Here's the top end of an actuator leg: it grips a pivot pin under a moving deck and twists freely in the leg's rod.

The pin's axis is the datum, and the leg runs down from it. The pin is Ø18 with a Ø42 head on three M3 screws on Ø30. It carries an eye of 23 mm radius, 31.7 mm wide over its bushes, whose Ø30 neck swings up to 82° from the leg's line. The closed end of the rod is at −43.5 mm, with a 28.2 mm bore that must be sealed by an O-ring of 25 × 2 mm. In it a thrust bearing of 15 mm bore and 28 mm outside takes push at −52 mm. A second one takes pull, held by a tab washer 1 mm thick at −81 mm and an M15 × 1 locknut 5 mm thick; the washer's tongue is 4 mm wide and leaves 13.5 mm across its 15 mm bore. Between the bearings, from −61.5 to −71.5 mm, a plain bush of 15 mm bore in the rod takes side load.

Force: 8.1 kN either way, with an estimated 19 kN in a rare overrun. 180 a year.

Every pull on the leg goes through a 15 mm stem, so fork and stem are one piece of 42CrMo4, nickel plated. The stem is turned on a slug first, then the fork is milled and both pin holes are reamed in line.

The ears are 13 mm thick with a 32 mm gap, rounded to 22 mm about the pin. The gap's floor is 28 mm below the pin, 5 mm clear of the eye, and the neck swings out between the ears. A 15 mm bridge joins them, coned down to Ø46 toward the rod.

Below it a Ø28 collar carries the O-ring's groove, and its shoulder at −52 mm pushes on the upper bearing. The stem runs on to −89 mm, 2 mm past the locknut. A slot 4.3 mm wide takes the washer's tongue. Pull passes through the thread there: with about 143 mm² left beside the slot, 19 kN makes 133 MPa.

The part in build123d (millimetres):

```python
"""Rod fork."""

from build123d import *

SEAT = 0.01
LEAD_IN = 0.5
TWIST_BEARING = (15, 28, 9)
TWIST_SEAL, TWIST_GROOVE = (25, 2), 2.7  # O-ring: bore and cord; its groove's width
MB2 = (15, 21, 28, 1, 4, 13.5)
TONGUE_PLAY = 0.3
LEG_L = 863  # pin to pin, as it stands
PIN_D = 18
PIN_PCD = 30
FORK_W, FORK_GAP, EAR_R = 58, 32, 22
ROD_FORK_DROP, ROD_FORK_THROAT, ROD_FORK_CONE = 43, 28, (46, 74, 12)  # below the upper pin; its cone: from, to, high
TWIST_Z = 782
TWIST_RIB = 11
TWIST_THREAD = 8
RIB_Z = TWIST_Z + TWIST_BEARING[2]
COLLAR_Z = RIB_Z + TWIST_RIB + TWIST_BEARING[2]
TWIST_SEAL_Z = (COLLAR_Z + LEG_L - ROD_FORK_DROP) / 2
UP = (Align.CENTER, Align.CENTER, Align.MIN)
DOWN = (Align.CENTER, Align.CENTER, Align.MAX)
CUT = Mode.SUBTRACT


def turned(point, angle):
    return Vector(point).rotate(Axis.Z, angle)


def circle_of(pcd, count, start=0):
    return [tuple(turned((pcd / 2, 0), start + 360 * k / count))[:2] for k in range(count)]


PIN_HOLES = circle_of(PIN_PCD, 3)


def section(*steps):
    """Half the section of a turned piece, from (diameter, height); a third number breaks that corner by a chamfer."""
    points = [Vector(d / 2, z) for d, z, *_ in steps]
    outline = []
    for k, (point, step) in enumerate(zip(points, steps)):
        neighbours = (points[k - 1], points[(k + 1) % len(points)])
        outline += [point + (other - point).normalized() * step[2] for other in neighbours] if len(step) > 2 else [point]
    return Plane.XZ * Face(Wire.make_polygon(outline))


def plain_hole(d, depth):
    Cylinder(d / 2, depth, align=DOWN, mode=CUT)


def seat_mouth(d):
    Cone(d / 2 - LEAD_IN, d / 2 + LEAD_IN, 2 * LEAD_IN, align=DOWN, mode=CUT)


def tongue_slot(washer, end, seat):
    """The slot in a stem, from its end to past the seat of a tab washer, as a sketch on its floor."""
    bore, *_, width, across = washer
    with BuildSketch(Plane((across - bore / 2 - TONGUE_PLAY, 0, (end + seat) / 2), (0, 0, 1), (1, 0, 0)), mode=Mode.PRIVATE) as slot:
        SlotCenterToCenter(seat - end, width + TONGUE_PLAY)
    return slot.sketch


def pin_holes():
    with Locations(Plane.YZ.offset(FORK_W / 2), Plane.ZY.offset(FORK_W / 2)):
        plain_hole(PIN_D, FORK_W)
        seat_mouth(PIN_D)
    with Locations(Pos(-FORK_GAP / 2, 0, 0) * Rot(0, 90, 0)):
        with Locations(*PIN_HOLES):
            plain_hole(3, (FORK_W - FORK_GAP) / 2)


shoulder, end, stem, collar = COLLAR_Z - LEG_L, TWIST_Z - LEG_L - TWIST_THREAD, TWIST_BEARING[0] - 2 * SEAT, TWIST_BEARING[1]
low, high = (TWIST_SEAL_Z - LEG_L + way * TWIST_GROOVE / 2 for way in (-1, 1))
groove = [(collar, low), (TWIST_SEAL[0], low), (TWIST_SEAL[0], high), (collar, high)]
small, large, cone = ROD_FORK_CONE
with BuildPart() as fork:
    with BuildSketch(Plane.YZ):
        Circle(EAR_R)
        Rectangle(2 * EAR_R, ROD_FORK_DROP, align=(Align.CENTER, Align.MAX))
    extrude(amount=FORK_W / 2, both=True)
    revolve(section((small, -ROD_FORK_DROP), (large, -ROD_FORK_DROP), (large, cone - ROD_FORK_DROP)), mode=CUT)
    with Locations((0, 0, -ROD_FORK_THROAT)):
        Box(FORK_GAP, FORK_W, FORK_W, align=UP, mode=CUT)
    revolve(section((0, end), (stem, end, 1), (stem, shoulder), (collar, shoulder, LEAD_IN), *groove, (collar, -ROD_FORK_DROP), (0, -ROD_FORK_DROP)))
    extrude(tongue_slot(MB2, end, TWIST_Z - LEG_L), stem, mode=CUT)
    pin_holes()

result = fork.part
```
